This frame stands across the belly of a 2.5 kg model aircraft, just ahead of its wheels, and takes half the landing load from the undercarriage plate into the shell.

Heights are from the thrust line, widths from the centreline. Inside, the belly is 63.3 to each side at its rim, which lies at −5.2, and its bottom is at −54.8. The curve is a superellipse of exponent 2.4. The upper shell's lips hang 4 below the rim, their inner faces at 61.6.

The undercarriage plate is 6 thick, underside at −51, and meets the frame with a tab 32 wide. The battery tray is 100 wide and 2 thick, with its top at −25, and passes through. Cooling air must get past below the tray.

A 5 g landing pushes the tab up with 61 N. Nothing here is ever taken apart. Two a year.

A flat piece with slots does all of this, so it is laser-cut from 3 mm birch plywood, which takes epoxy well and needs no tooling.

The outline follows the belly with 0.2 of room for glue. Its upper corners are cut away at 61.4 to clear the lips. The tray drops into an open notch 100.3 wide, and the plate's tab enters a slot of 32.3 × 6.3.

Between them is an air opening of 62 × 9 with round ends. It leaves a bar 4.85 deep above the tab, which is the weakest place. As a beam built in at both ends of the opening's 53 mm straight part, it carries about 355 N mm. Its section is 3 × 4.85² / 6 = 11.8 mm³, so the stress is at most 30 MPa. Birch plywood bears about 45, and the bonded belly helps.

CAD program (FreeCAD, mm):

```python
"""Front gear frame."""

import math
import FreeCAD as App
import Part
from FreeCAD import Vector

SIDES = (1, -1)  # left, right
THIN_PLY, PLY, THICK_PLY = 2, 3, 6
PLAY = 0.2
FIT = 0.3
POD = [
    (PLY, 44, 44, -44, 2, 2),
    (30, 54, 45, -48, 2.5, 2.2),
    (70, 62, 46, -52, 3, 2.4),
    (130, 64, 45, -55, 3, 2.4),
    (190, 65, 45, -58, 3, 2.4),
    (240, 68, 44, -70, 3, 2.4),
    (290, 70, 42, -80, 2.8, 2.4),
    (350, 70, 38, -80, 2.8, 2.4),
    (410, 70, 30, -80, 2.8, 2.4),
    (480, 70, 21, -84, 2.8, 2.3),
    (540, 62, 13, -84, 2.6, 2.3),
    (580, 49, 7, -74, 2.4, 2.3),
    (602, 35, 1, -65, 2.3, 2.3),
    (612, 24, -5, -60, 2.3, 2.3),
]
WALL = 1
SEAM_SLOPE = 2  # degrees, falling aft
POD_HALF = POD[6][1]
LIP = 4
LIP_WALL = 1.2
BATTERY_TRAY_Z = -25
BATTERY_TRAY_HALF = 50
TAB = 16
GEAR_Y = 172
GEAR_PLATE_Z = -51
GEAR_BAY = 45
GEAR_FRAMES = [GEAR_Y + e * (GEAR_BAY + PLY) / 2 for e in (-1, 1)]


def window(x, y):
    """A cutter between two values on each axis, through the ply."""
    return Part.makeBox(abs(x[1] - x[0]), abs(y[1] - y[0]), PLY + 2, Vector(min(x), min(y), -1))


def about(middle, size):
    return middle - size / 2, middle + size / 2


def seam(y):
    return -y * math.tan(math.radians(SEAM_SLOPE))


def blend(rows, y):
    """The row at station y, on curves that pass through the given rows and never overshoot them."""
    rates = [[(v - u) / (b[0] - a[0]) for u, v in zip(a, b)] for a, b in zip(rows, rows[1:])]
    slopes = [rates[0], *([2 * p * q / (p + q) if p * q > 0 else 0 for p, q in zip(a, b)] for a, b in zip(rates, rates[1:])), rates[-1]]
    k = min(max(sum(row[0] <= y for row in rows) - 1, 0), len(rows) - 2)
    step = rows[k + 1][0] - rows[k][0]
    t = (y - rows[k][0]) / step
    return [(1 + 2 * t) * (1 - t) ** 2 * a + t * (1 - t) ** 2 * step * p + t * t * (3 - 2 * t) * b + t * t * (t - 1) * step * q
            for a, b, p, q in zip(rows[k], rows[k + 1], slopes[k], slopes[k + 1])][1:]


def inside(rows, y, wall):
    """The row at station y, one wall further in."""
    half, top, bottom, *fullness = blend(rows, y)
    inward = [wall * math.hypot(1, b - a) for a, b in zip(blend(rows, y - 0.5), blend(rows, y + 0.5))]
    return half - inward[0], top - inward[1], bottom + inward[2], *fullness


def spline(points, start, end):
    """A cubic spline through points one parameter unit apart, with the given end derivatives."""
    last = len(points) - 1
    slopes = [start, *(Vector() for _ in range(last - 1)), end]
    for _ in range(50):  # each sweep cuts the error at least to a quarter
        for i in range(1, last):
            slopes[i] = ((points[i + 1] - points[i - 1]) * 3 - slopes[i - 1] - slopes[i + 1]) * 0.25
    poles = [points[0], points[0] + start * (1 / 3)]
    for i in range(1, last):
        poles.append(points[i] * 2 - points[i + 1] + (slopes[i] * 2 + slopes[i + 1]) * (1 / 3))
    poles += [points[-1] - end * (1 / 3), points[-1]]
    curve = Part.BSplineCurve()
    curve.buildFromPolesMultsKnots(poles, [4] + [1] * (last - 1) + [4], [float(i) for i in range(last + 1)], False, 3)
    return curve.toShape()


def arch(half, base, crown, fullness):
    """Half a superellipse in the XY plane, from (half, base) over the crown to (-half, base)."""
    turns = [k * math.pi / 400 for k in range(1, 400)]
    fine = [(half * math.copysign(abs(math.cos(t)) ** (2 / fullness), math.cos(t)), base + (crown - base) * math.sin(t) ** (2 / fullness)) for t in turns]
    fine = [Vector(x, y, 0) for x, y in [(half, base), *fine, (-half, base)]]
    run = [0]
    for a, b in zip(fine, fine[1:]):
        run.append(run[-1] + (b - a).Length)
    points = [fine[0]]
    for k in range(1, 12):
        s = run[-1] * k / 12
        i = sum(r <= s for r in run) - 1
        points.append(fine[i] + (fine[i + 1] - fine[i]) * ((s - run[i]) / (run[i + 1] - run[i])))
    points.append(fine[-1])
    ways = [Vector(0, math.copysign(run[-1] / 12, way * (crown - base)), 0) for way in (1, -1)]
    return spline(points, *ways)


def frame_face(y):
    """What fits into the pod's lower half over a frame's thickness at station y."""
    front, back = (inside(POD, end, WALL + PLAY) for end in about(y, PLY))
    half, bottom, below = min(front[0], back[0]), max(front[2], back[2]), min(front[4], back[4])
    base = seam(y)
    line = Part.LineSegment(Vector(-half, base, 0), Vector(half, base, 0)).toShape()
    return Part.Face(Part.Wire([arch(half, base, bottom, below), line]))


def lip_notches(y):
    """Where the nose top's lips come down past the frame at station y."""
    edge = inside(POD, y - PLY / 2, WALL + PLAY + LIP_WALL)[0] - FIT - PLAY
    return [window((s * edge, s * POD_HALF), (seam(y) - LIP - FIT, POD_HALF)) for s in SIDES]


def slot(y, length, width):
    """A cutter with round ends, centred on x = 0, through the ply."""
    r = width / 2
    x = length / 2 - r
    edges = [
        Part.LineSegment(Vector(-x, y - r, -1), Vector(x, y - r, -1)),
        Part.Arc(Vector(x, y - r, -1), Vector(x + r, y, -1), Vector(x, y + r, -1)),
        Part.LineSegment(Vector(x, y + r, -1), Vector(-x, y + r, -1)),
        Part.Arc(Vector(-x, y + r, -1), Vector(-x - r, y, -1), Vector(-x, y - r, -1)),
    ]
    return Part.Face(Part.Wire([e.toShape() for e in edges])).extrude(Vector(0, 0, PLY + 2))


y = GEAR_FRAMES[0]

part = frame_face(y).extrude(Vector(0, 0, PLY))
cutters = [
    *lip_notches(y),
    window(about(0, 2 * BATTERY_TRAY_HALF + FIT), (BATTERY_TRAY_Z - THIN_PLY, 0)),
    window(about(0, 2 * TAB + FIT), about(GEAR_PLATE_Z + THICK_PLY / 2, THICK_PLY + FIT)),
    slot(BATTERY_TRAY_Z - THIN_PLY - 8.5, 62, 9),
]
for cutter in cutters:
    part = part.cut(cutter)

result = part
Part.show(result)
```
